- Closes the hole through which a drive spring is fitted, backs the spring, and keeps it from buckling.
- Datum: the outer face of a 7 mm thick aluminium front wall; distances go inward.
- Spring: 4.0 mm outside and 3.4 inside diameter, 52 long when free. It is put in from outside, after the tool is closed, and must seat at 7 mm.
- Carriage: takes the spring's other end in a bore of 4.4 mm. The bore's mouth is at 23 and its floor at 37 with the carriage fired. The floor comes as near as 21.7 at full travel.
- Nothing may stand out of the front face, and the piece must come out again for service.
- Push from the spring: under 2 N.
- Yearly need: 3,000.

Plug and guide pin share one axis, so one turned piece does both; 303 stainless cuts freely and won't rust at the open front.

The spring has to pass through the plug's own hole. An M5 x 0.5 thread leaves about 4.46 mm inside, enough for a 4.0 spring, and the fine pitch gives ten turns in the wall. The head is a countersunk cone, 6.8 mm across, which lies flush and sets the depth, so the plug's inner end comes at 7 mm. Behind it a groove 0.9 wide gives the thread a run-out. A slot 1.5 wide and 0.8 deep takes a screwdriver.

The pin is 3.0 mm across, 0.4 under the spring's bore, and 13.5 long. It ends at 20.5, which keeps 1.2 mm from the carriage's bore floor at full travel. Its end is chamfered by 0.5, so that it finds its way into the spring.

CAD program (OpenSCAD, mm):

```openscad
// Spring guide.

$fn = 96;

plug_d = 6.8;
plug_l = 7;
guide_pin_d = 3;
guide_pin_l = 13.5;
relief_z = 1.1;
relief_w = 0.9;
relief_r = 2.1;
slot_w = 1.5;
slot_h = 0.8;
eps = 0.01;

guide_profile = [
    [0, 0], [plug_d / 2, 0], [plug_d / 2, 0.2], [2.5, relief_z],
    [relief_r, relief_z], [relief_r, relief_z + relief_w], [2.5, relief_z + relief_w],
    [2.5, plug_l - 0.3], [2.2, plug_l], [guide_pin_d / 2, plug_l],
    [guide_pin_d / 2, plug_l + guide_pin_l - 0.5], [guide_pin_d / 2 - 0.5, plug_l + guide_pin_l],
    [0, plug_l + guide_pin_l]
];

module guide() {
    rotate_extrude() polygon(guide_profile);
}

module slot() {
    translate([-plug_d, -slot_w / 2, -eps])
        cube([2 * plug_d, slot_w, slot_h + eps]);
}

difference() {
    guide();
    slot();
}
```
